Two axes of a camera head, pan and tilt, use the same worm drive. This bracket holds its motor and the worm's free end. We need 300 a year.

Datum: centre of the motor's flange, z along the worm. The motor is a NEMA 17: 22 pilot, M3 threads on a 31 square. The worm is 18 in diameter and ends in a journal. Its bush is 12 outside, with a 16 × 2 flange whose inner face is at z = 40 and whose body ends at z = 48. The wheel's axis crosses at x = -33.05, z = 30; its tip radius is 26.05. On the flat plate, a round flange 54 in diameter and 5 high stands about the same axis.

The bracket fits between two plates 48 apart, or lies with one side on a plate. Slotted holes there take M3 screws at (x, z) = (9, 3), (-9, 3) and, on the flat plate only, (24, 40). At peak the worm thrusts 120 N either way and is pushed off the wheel with 44 N.

The motor's pilot and the bush must share one axis, or the worm binds. I mill the bracket from one piece of 6061-T6 and bore both in one set-up.

It is a C: a 6 mm foot for the motor, an 8 mm back wall, and a 6 mm arm with the bush. It opens toward the wheel, so a cutter clears the space between foot and arm from that side. The foot ends at x = -19, about 1.8 mm from the teeth and 0.8 mm from the flange on the flat plate. The arm ends at x = -8.5, 1.3 mm from them.

The arm is 18 mm wide. A thrust of 120 N, 20 mm from the wall, bends it to 120 × 20/108 = 22 MPa.

Both sides are flat, 48 mm apart, and carry the same three M3 threads. So one bracket serves either mounting, and it can slide in the slots to set the mesh before the screws are tightened.

The model, in OpenSCAD:

```openscad
// Worm frame. Holds a stepper on its foot and the worm's bush in its arm; pan and tilt share it

$fn = 96;
eps = 0.01;

SIDES = [1, -1];

M3 = 3;
M3_PITCH = 0.5;
M3_CLEAR = 3.4;
LEAD_IN = 0.5;
WORM_Z = [5, 20, 40];
WORM_BUSH = [12, 16, 2];
// worm frame: z along the worm, +x away from the wheel
FRAME_X = [-19, 28];
FRAME_FOOT = 6;
FRAME_BACK = 20;
FRAME_ARM = 9;
FRAME_TOP = 48;
FRAME_SCREWS = [[9, 3], [-9, 3], [24, 40]];  // in its sides; between two plates only the first two are used
STEPPER_HOLES = 31;
STEPPER_PILOT = 22;
CHEEK_X = [24, 33];

wide = [-CHEEK_X[0], CHEEK_X[0]];
arm = [WORM_Z[2] + WORM_BUSH[2], FRAME_TOP];

// A block between limits.
module block(x, y, z) {
    translate([x[0], y[0], z[0]])
        cube([x[1] - x[0], y[1] - y[0], z[1] - z[0]]);
}

// A through hole going up from z = 0, with or without a lead-in.
module hole(d, depth, lead = 0) {
    translate([0, 0, -eps]) {
        cylinder(d = d, h = depth + 2 * eps);
        if (lead > 0)
            cylinder(r1 = d / 2 + lead + eps, r2 = d / 2, h = lead + eps);
    }
}

// Blind thread; the tap drill goes three pitches deeper.
module tapped(m, pitch, depth) {
    core = (m - pitch) / 2;
    floor_z = depth + 3 * pitch;
    rotate_extrude()
        polygon([
            [0, -eps], [m / 2, -eps], [m / 2, depth], [core, depth],
            [core, floor_z], [0, floor_z + core * tan(20)]
        ]);
}

difference() {
    union() {
        block(FRAME_X, wide, [0, FRAME_FOOT]);
        block([FRAME_BACK, FRAME_X[1]], wide, [0, FRAME_TOP]);
        block([LEAD_IN - FRAME_ARM, FRAME_BACK + eps], [-FRAME_ARM, FRAME_ARM], arm);
    }

    hole(STEPPER_PILOT, FRAME_FOOT, LEAD_IN);
    for (i = SIDES, j = SIDES)
        translate([i * STEPPER_HOLES / 2, j * STEPPER_HOLES / 2, 0])
            hole(M3_CLEAR, FRAME_FOOT);
    translate([0, 0, arm[0]])
        hole(WORM_BUSH[0], arm[1] - arm[0]);
    for (s = SIDES, p = FRAME_SCREWS)
        translate([p[0], s * CHEEK_X[0], p[1]])
            rotate([s * 90, 0, 0])
                tapped(M3, M3_PITCH, 6);
}
```
